Rear shield of an IP50 servo motor, 12,000 a year. Distances run back from the body's joint; from the axis, seen from behind, x right, y up.

- Body: bore 91 H7, 6.3 deep; O-ring 88 x 1.5; dowel 3 x 10 at (20.5, -44.6).
- Tie screws M4, 8 mm heads seated at 35.2: (±25.6, 43.7), (±42.4, -27.4).
- Bearing 35 x 11 from 11 to 22, fixed both ways, with a 0.5 shim between it and its 1.5 circlip: 218 N across, 318 N rearward.
- Brake 70 x 44 bore, from 1 to 20; four M4 screws from behind, 56 circle, first at 67.5°.
- Encoder: M3 at (±27, 0), seat at 27.5.
- Earth and cable clip: M4 at radius 26.5, ±45°, seats at 28.5.
- Connectors: 18 square, at x ±12.5, 11 back, 49.8 up; M2 on a 14 square; stems within 11.9.
- Leads of stator and brake pass at radius 38.5, ±22.5°; those of the connectors at about 39, 71° and 108°.
- Cover: at 41, pilot 88.93 x 6 with O-ring 86 x 1.5; M4 at (±41.8, 27.2), (±27.7, -40.8).

So many seats at different depths, all inside one wall, call for a die casting; A380 fills the thin spokes and takes threads. Only seats, joints and holes are machined.

The bearing and the brake want the same length of shaft. I put the bearing in a hub that stands inside the brake's 44 mm bore, and the hub's outside, 43.94, centres the brake. A lip behind the bearing and a circlip groove in front of it hold it both ways.

The hub hangs on a 4 mm shield with eight spokes. The windows between them let the leads through to the rear. Pilot and bearing seat are turned in one chucking, so the shaft runs true to the body.

Encoder, clip and earth stand on bosses, faced to height and left bare. On top, one milled pad serves both connectors, with 12.5 mm holes for their stems. Tie screws sink into counterbores that the cover hides.

The model, in build123d:

```python
"""Rear housing. Rear shield, brake room and encoder room in one casting, with the connectors on top."""

import math
from build123d import *

FLANGE = 100
FLANGE_T = 10
STOCK = 0.5  # on the faces of castings that are machined
LEAD_IN = 0.5
HOUSING_L = 112
RELIEF_WALL, RELIEF_R = 32.9, 7.7
SECTION = [(26.5, 50, 3), (34, 46.5, 1.2), (31, RELIEF_WALL, RELIEF_R), (46.1, RELIEF_WALL, 2), (51.2, 0, 50), (49.5, -10),
           (46.2, -RELIEF_WALL, 2), (RELIEF_WALL, -RELIEF_WALL, RELIEF_R), (RELIEF_WALL, -44.6, 1.5), (14, -50, 20)]
REAR_BORE = 91
BORE_LEAD = (0.5, 1.3)
PILOT_L = 6
PILOT_PLAY = 0.03
SEAL_GROOVE_W = 2.1
SEAL_GROOVE_DEEP = 1.15
SEAL_GROOVE_AT = 2.3
TIES = [(25.6, 43.7), (-25.6, 43.7), (42.4, -27.4), (-42.4, -27.4)]  # four M4 tie screws, outside both O-rings
TIE_L = 154
TIE_HOLE = 4.8
TIE_SINK = 9
TIE_GRIP = 6.8
DOWEL_AT = (20.5, -44.6)
DOWEL_D = 3
DOWEL_DEEP = 5.5
DOWEL_DRILL, DOWEL_DRILLED = 2.9, 6.2
REAR_L, REAR_DRAFT, FLARE_FROM, FLARE_TO = 41, 0.75, 9, 27
FLARED = [(28, 50, 3), (34.1, 46.8, 1.2), *SECTION[2:4], (51.6, 0, 50), (49.8, -10), (49.8, -RELIEF_WALL, 2.5), *SECTION[7:]]
MOUTH_R, WAIST_R, WAIST_AT, COVER_BORE = 43.1, 42.8, 4, 89  # the room inside, from the pilot's end to the cover's seat
SHIELD_R, SHIELD_FACE, SHIELD_BACK = 35, 20, 24  # the bearing shield, on which the brake sits
SPOKES, SPOKE_W, SPOKE_BACK, SPOKE_FOOT = 8, 4.6, 27, 40
LOBE_CORES, LOBE_CORE_D, LOBE_CORE_L = [(41.7, 27.6), (-41.7, 27.6), (27.8, -41.4), (-27.8, -41.4)], 6, 26
REAR_CORES = [([(44.9, -19.3), (-44.9, -19.3)], 5.2, 25), ([(17.6, 46.1), (-17.6, 46.1)], 4.5, 17)]  # places, diameter and depth, under the cover
HUB_NOSE, HUB_LIP_D = 6, 29
POST_X, POST_D, POST_TOP = 27, 7.5, 27.5  # faced posts for the encoder's torque arm
STUD_R, STUD_D, STUD_TOP, CLIP_ANGLE, EARTH_ANGLE = 26.5, 9.5, 28.5, 45, 315  # bosses for the leads' clip and the earth screw, faced and left bare
PAD_Y, PAD_W, PAD_L, PAD_R, WIRE_HOLE, WIRE_DEEP = 49.8, 44.4, 19.4, 3, 12.5, 11.5  # the milled, bare seat of the connectors
COVER_SCREWS = [(41.8, 27.2), (-41.8, 27.2), (27.7, -40.8), (-27.7, -40.8)]
COVER_TAP = 11
COVER_DRILL = 13
M4_HOLE = 4.5
REAR_BEARING = (15, 35, 11, 21.4)
BORE_CLIP_GROOVE, BORE_CLIP_SLOT, BORE_CLIP_T = 37, 1.6, 1.5  # DIN 472
REAR_BEARING_AT = 133
SHIM_T = 0.5
BRAKE_D = 70
BRAKE_BORE = 44
BRAKE_PLAY = 0.06
BRAKE_CIRCLE = 56
BRAKE_SCREW_ANGLE = 67.5
CONNECTOR_AT = 133
CONNECTOR_X = 12.5
BASE_SCREWS = 14
BASE_TAP = 5.1
BASE_DRILL = 5.7
REAR_AT = FLANGE_T + HOUSING_L
TIE_HEAD = FLANGE_T - TIE_GRIP + TIE_L
TIE_SEAT = TIE_HEAD - REAR_AT
REAR_BEARING_END = REAR_BEARING_AT + REAR_BEARING[2]
REAR_SHOULDER = REAR_BEARING_AT - SHIM_T
PITCH = {2: 0.4, 3: 0.5, 4: 0.7}
UP, DOWN = (Align.CENTER, Align.CENTER, Align.MIN), (Align.CENTER, Align.CENTER, Align.MAX)


def polar(radius, angle):
    return radius * math.cos(math.radians(angle)), radius * math.sin(math.radians(angle))


def slope(angle):
    return math.tan(math.radians(angle))


BRAKE_SCREWS = [polar(BRAKE_CIRCLE / 2, BRAKE_SCREW_ANGLE + 90 * k) for k in range(4)]
BASE_HOLES = [(x * BASE_SCREWS / 2, y * BASE_SCREWS / 2) for x in (-1, 1) for y in (-1, 1)]
POSTS = [(POST_X, 0), (-POST_X, 0)]
STUDS = CLIP_AT, EARTH_AT = polar(STUD_R, CLIP_ANGLE), polar(STUD_R, EARTH_ANGLE)


def outline(corners):
    """A face through the corners, each rounded by its radius."""
    with BuildSketch() as face:
        Polygon(*[c[:2] for c in corners], align=None)
        for x, y, radius in (c for c in corners if len(c) > 2):
            fillet(face.vertices().sort_by_distance((x, y, 0))[0], radius)
    return face.sketch


def both_sides(half, grown=0.0):
    """The corners of a symmetric section, anticlockwise, with every side moved out by grown."""
    corners, moved = half[::-1] + [(-c[0], *c[1:]) for c in half], []
    for before, here, after in zip(corners[-1:] + corners[:-1], corners, corners[1:] + corners[:1]):
        a, b = ((Vector(*q[:2]) - Vector(*p[:2])).normalized() for p, q in ((before, here), (here, after)))
        at = Vector(*here[:2]) + (a + b).cross(Vector(0, 0, 1)) * grown / (1 + a.dot(b))
        moved.append((at.X, at.Y, *[r + grown * math.copysign(1, a.cross(b).Z) for r in here[2:]]))
    return moved


def section(half, z, grown=0.0):
    return Plane.XY.offset(z) * outline(both_sides(half, grown))


def profile(corners):
    """A half section (radius, z) to revolve about Z."""
    return Plane.XZ * outline(corners)


def band(inner, outer, z0, z1):
    """The half section of a ring between two diameters."""
    return profile([(inner / 2, z0), (outer / 2, z0), (outer / 2, z1), (inner / 2, z1)])


def facing(points, z, way):
    """Places on the face at z, whose normal is way along Z."""
    return [Location(Plane((x, y, z), z_dir=(0, 0, way))) for x, y in points]


def tapped_hole(d, thread, drilled):
    with BuildPart() as hole:
        Cylinder(d / 2, thread, align=DOWN)
        Cylinder((d - PITCH[d]) / 2, drilled, align=DOWN)
    return hole.part


def dowel_hole():
    with BuildPart() as hole:
        Cylinder(DOWEL_D / 2, DOWEL_DEEP, align=DOWN)
        Cylinder(DOWEL_DRILL / 2, DOWEL_DRILLED, align=DOWN)
    return hole.part


def pilot(bore, play=PILOT_PLAY):
    """The outside of a pilot (radius, distance from its shoulder), with its O-ring groove."""
    r, floor = (bore - play) / 2, bore / 2 - SEAL_GROOVE_DEEP
    return [(r, 0), (r, SEAL_GROOVE_AT), (floor, SEAL_GROOVE_AT), (floor, SEAL_GROOVE_AT + SEAL_GROOVE_W), (r, SEAL_GROOVE_AT + SEAL_GROOVE_W), (r, PILOT_L - LEAD_IN), (r - LEAD_IN, PILOT_L)]


def brake_room():
    """The room in front of the shield, with a flat toward each spoke and each window."""
    with BuildPart() as room:
        with BuildSketch(Plane.XY.offset(WAIST_AT)):
            RegularPolygon(SPOKE_FOOT, 2 * SPOKES, major_radius=False, rotation=90 / SPOKES)
        extrude(amount=SHIELD_FACE - STOCK - WAIST_AT, taper=2)
    return room.part


PAD = Plane((0, PAD_Y, CONNECTOR_AT - REAR_AT), x_dir=(1, 0, 0), z_dir=(0, 1, 0))


def wire_cores():
    """The two pins of the die's slide."""
    with BuildPart() as pins:
        with Locations(PAD.offset(2 * STOCK)), Locations((-CONNECTOR_X, 0), (CONNECTOR_X, 0)):
            Cone(WIRE_HOLE / 2 - STOCK - 0.2, WIRE_HOLE / 2 - STOCK + 0.2, WIRE_DEEP + 2 * STOCK, align=DOWN)
    return pins.part


def rear_housing_casting():
    end, draft, face = REAR_L + STOCK, slope(REAR_DRAFT), SHIELD_FACE - STOCK
    pilot_r, hub, seat, lip = REAR_BORE / 2 + STOCK, BRAKE_BORE / 2 + STOCK, REAR_BEARING[1] / 2 - STOCK, REAR_BEARING_END - REAR_AT - STOCK
    nose, tie_seat = -PILOT_L - STOCK, TIE_SEAT + STOCK
    with BuildPart() as casting:
        loft([section(half, z, z * draft) for half, z in ((SECTION, -STOCK), (SECTION, FLARE_FROM), (FLARED, FLARE_TO), (FLARED, end))], ruled=True)
        with Locations((0, 0, nose)):
            Cone(pilot_r - 0.15, pilot_r + 0.1, PILOT_L, align=UP)
        revolve(profile([(0, nose), (MOUTH_R, nose), (WAIST_R, WAIST_AT), (COVER_BORE / 2 - STOCK, end), (0, end)]), Axis.Z, mode=Mode.SUBTRACT)
        for k in range(SPOKES):  # the wires pass between the spokes
            with BuildSketch(Plane.XY.offset(WAIST_AT).rotated((0, 0, 360 / SPOKES * k))):
                with Locations((HUB_LIP_D / 2 + 2, 0)):
                    Rectangle(COVER_BORE / 2 - HUB_LIP_D / 2, SPOKE_W, align=(Align.MIN, Align.CENTER))
            extrude(amount=SPOKE_BACK - WAIST_AT, taper=2)
        add(brake_room(), mode=Mode.SUBTRACT)
        revolve(profile([(HUB_LIP_D / 2, lip), (seat - 0.3, lip, 0.8), (seat + 0.25, HUB_NOSE), (hub - 0.25, HUB_NOSE), (hub + 0.25, face, 0.8), (SHIELD_R, face),
                         (SHIELD_R - 0.35, SHIELD_BACK, 1), (HUB_LIP_D / 2 + 0.25, SHIELD_BACK)]), Axis.Z)  # shield and bearing hub
        for places, d, top in ((POSTS, POST_D, POST_TOP + STOCK), (STUDS, STUD_D, STUD_TOP + STOCK)):
            with Locations(*facing(places, SHIELD_BACK - 1, 1)):
                Cone(d / 2, d / 2 - 0.35, top - SHIELD_BACK + 1, align=UP)
        for places, z, way, d, deep in ((TIES, end, 1, TIE_SINK - 0.5, end - tie_seat), (TIES, tie_seat, 1, TIE_HOLE - 0.4, tie_seat / 2), (TIES, -STOCK, -1, TIE_HOLE - 0.4, tie_seat / 2 + STOCK),  # cored holes
                                        (COVER_SCREWS, end, 1, 3.2, COVER_TAP), (STUDS, STUD_TOP + STOCK, 1, 3.2, 6),
                                        (LOBE_CORES, -STOCK, -1, LOBE_CORE_D, LOBE_CORE_L), *[(places, end, 1, *size) for places, *size in REAR_CORES]):
            with Locations(*facing(places, z, way)):
                Cone(d / 2 - deep * slope(2), d / 2, deep, align=DOWN, mode=Mode.SUBTRACT)
        add(wire_cores(), mode=Mode.SUBTRACT)
    return casting.part


REAR_SEAT_CUT = [(REAR_BEARING[1] / 2 + LEAD_IN, HUB_NOSE), (REAR_BEARING[1] / 2 + 0.005, HUB_NOSE + LEAD_IN), (REAR_BEARING[1] / 2 + 0.005, REAR_BEARING_END - REAR_AT), (HUB_LIP_D / 2 - 1, REAR_BEARING_END - REAR_AT)]
COVER_SEAT_CUT = [(COVER_BORE / 2 + BORE_LEAD[0], REAR_L), (COVER_BORE / 2, REAR_L - BORE_LEAD[1]), (COVER_BORE / 2, REAR_L - PILOT_L - STOCK), (WAIST_R, REAR_L - PILOT_L - STOCK)]
BORE_CLIP_AT = REAR_SHOULDER - BORE_CLIP_T - REAR_AT
BRAKE_FACE_D = BRAKE_D + 2

inside = MOUTH_R - 2
with BuildPart() as rear:
    add(rear_housing_casting())
    revolve(profile([(FLANGE, 0), *[(r, -z) for r, z in pilot(REAR_BORE)], (inside, -PILOT_L), (inside, -PILOT_L - 2), (FLANGE, -PILOT_L - 2)]), Axis.Z, mode=Mode.SUBTRACT)
    revolve(band(0, 2 * FLANGE, REAR_L, REAR_L + 2), Axis.Z, mode=Mode.SUBTRACT)
    for cut in (REAR_SEAT_CUT, COVER_SEAT_CUT):
        revolve(profile([*cut, (cut[-1][0], cut[0][1])]), Axis.Z, mode=Mode.SUBTRACT)
    revolve(band(HUB_LIP_D, BORE_CLIP_GROOVE, BORE_CLIP_AT, BORE_CLIP_AT + BORE_CLIP_SLOT), Axis.Z, mode=Mode.SUBTRACT)
    revolve(band(BRAKE_BORE - BRAKE_PLAY, BRAKE_FACE_D, 0, SHIELD_FACE), Axis.Z, mode=Mode.SUBTRACT)
    with Locations(*facing(TIES, REAR_L, 1)):
        CounterBoreHole(TIE_HOLE / 2, TIE_SINK / 2, REAR_L - TIE_SEAT)
    for places, top in ((POSTS, POST_TOP), (STUDS, STUD_TOP)):  # spot faces
        with Locations(*facing(places, top, 1)):
            Cylinder(STUD_D / 2, 2 * STOCK, align=UP, mode=Mode.SUBTRACT)
    for places, d in ((BRAKE_SCREWS, M4_HOLE), (POSTS, 3), (STUDS, 4)):
        with Locations(*places):
            Hole(d / 2)
    with Locations(*facing(COVER_SCREWS, REAR_L, 1)):
        add(tapped_hole(4, COVER_TAP, COVER_DRILL), mode=Mode.SUBTRACT)
    with Locations(*facing([DOWEL_AT], 0, -1)):
        add(dowel_hole(), mode=Mode.SUBTRACT)
    with BuildSketch(PAD):
        RectangleRounded(PAD_W, PAD_L, PAD_R)
    extrude(amount=2, mode=Mode.SUBTRACT)
    with Locations(PAD), Locations((-CONNECTOR_X, 0), (CONNECTOR_X, 0)):
        Cylinder(WIRE_HOLE / 2, WIRE_DEEP, align=DOWN, mode=Mode.SUBTRACT)
        with Locations(*BASE_HOLES):
            add(tapped_hole(2, BASE_TAP, BASE_DRILL), mode=Mode.SUBTRACT)

result = rear.part
```
